Nine pivots on each sweeper, 1800 a year, share one removable pin. In four it joins a fork of two 4.76 mm plates, 20 mm apart and with 10 mm holes, to a part 19.6 mm wide between them. In two door hinges it joins a fork of 3 mm plates with 10.3 mm holes, 29.5 mm over its faces, to one 4.76 mm plate. In the other three an actuator's eye, 19.6 mm wide with a 10.1 mm bore, hangs beside a single 7.94 mm plate with a 10.2 mm slot, and a 2 mm washer lies beyond the eye. The actuator pulls with up to 1500 N. Fitters must be able to remove the pin by hand in a wet, gritty place; the retaining clip is DIN 6799 size 8, 1 mm thick.

The single plate is the hard case, since the pin stands out of it like a cantilever. From the middle of the plate to the middle of the eye is 14 mm, so 1500 N gives 21 N·m. On a 9.95 mm shank (97 mm³) that is 217 MPa. C45 yields at about 340 MPa.

The stacks all measure 29.5 mm. With the clip groove starting 30.2 mm under the head, one length serves them all and none binds.

The pin is turned from bar and zinc plated. Its head, 15 mm across and 3 mm thick, can't pass the slot. The groove is 8 mm in diameter and 1.1 mm wide for the 1 mm clip, with 2.2 mm of shank beyond it. A 0.8 mm chamfer leads the end through the holes.

The model, in FreeCAD:

```python
"""Tail pin."""

import FreeCAD as App
import Part
from FreeCAD import Vector

T5 = 4.76


def half_section(*corners):
    """A section to revolve about z, from (diameter, z) or (diameter, z, chamfer) corners."""
    corner_points = [Vector(d / 2, 0, z) for d, z, *_ in corners]
    points = []
    for i, (d, z, *length) in enumerate(corners):
        p = corner_points[i]
        if length:
            for neighbour in (corner_points[i - 1], corner_points[(i + 1) % len(corners)]):
                points.append(p + (neighbour - p).normalize() * length[0])
        else:
            points.append(p)
    return Part.Face(Part.makePolygon(points + [points[0]]))


SHOULDER = 20
PIN_D = 9.95
PIN_PLAY = 0.7
TAIL_GRIP = SHOULDER + 2 * T5
grip = TAIL_GRIP

z = -grip - PIN_PLAY
section = half_section((0, 3), (0, z - 3.3), (PIN_D, z - 3.3, 0.8), (PIN_D, z - 1.1), (8, z - 1.1), (8, z), (PIN_D, z), (PIN_D, 0), (15, 0), (15, 3, 0.6))
pin = section.revolve(Vector(0, 0, 0), Vector(0, 0, 1), 360)

result = pin
Part.show(result)
```
